Under the foot end of a bed-top knee exerciser, one part ties two parallel side tubes to the drive's end support. Measured from the machine's centreline and the underside of its 1.5 mm tray, the S355 tubes are 16 mm in diameter and centred 124 mm to each side and 8 mm up, so their lowest lines lie level with the tray's underside; the support takes two M5 screws from below through the tray, 60 mm to each side, with heads 2.75 mm high, and the mattress begins 10 mm below the tray. The leg's weight on a long overhang at the other end lifts each tube here with about 80 N, the part is wiped with disinfectant, and 500 are needed a year.

Tray and tubes share one plane, so a flat bar touches both and needs no bends. It is laser-cut from 4 mm S355, 20 mm wide and 254 mm long, with two 5.5 mm holes 120 mm apart.

Each end runs 3 mm past its tube's centreline, which leaves a ledge for a weld on the outer side as well as the inner.

The weakest section is at a screw hole. There 80 N × 64 mm = 5.1 N m acts on (20 − 5.5) × 4² / 6 = 38.7 mm³, which gives 132 MPa against a yield of 355 MPa. Bar and screw head together take 6.75 mm of the 10 mm above the mattress. The corners are rounded to 2 mm, and the bar is chrome plated with the tubes after welding.

The model, in CadQuery:

```python
"""Rear bar, its underside on z = 0: the tray's underside and the tubes' lowest lines lie at z = 4."""

import cadquery as cq

CLEAR = {3: 3.4, 4: 4.5, 5: 5.5, 6: 6.6, 8: 9}  # ISO 273 medium
SUPPORT_BOLT = 60
THIGH_Y = 124
CROSS_BAR_W = 20
REAR_BAR_T = 4
REAR_BAR_L = 2 * THIGH_Y + 6  # it is welded under the side tubes
length = REAR_BAR_L
t = REAR_BAR_T

bar = (
    cq.Workplane("XY")
    .box(CROSS_BAR_W, length, t, centered=(True, True, False))
    .edges("|Z")
    .fillet(2)
    .faces(">Z")
    .workplane(origin=(0, 0, t))
    .pushPoints([(0, -SUPPORT_BOLT), (0, SUPPORT_BOLT)])
    .hole(CLEAR[5])
)

result = bar
```
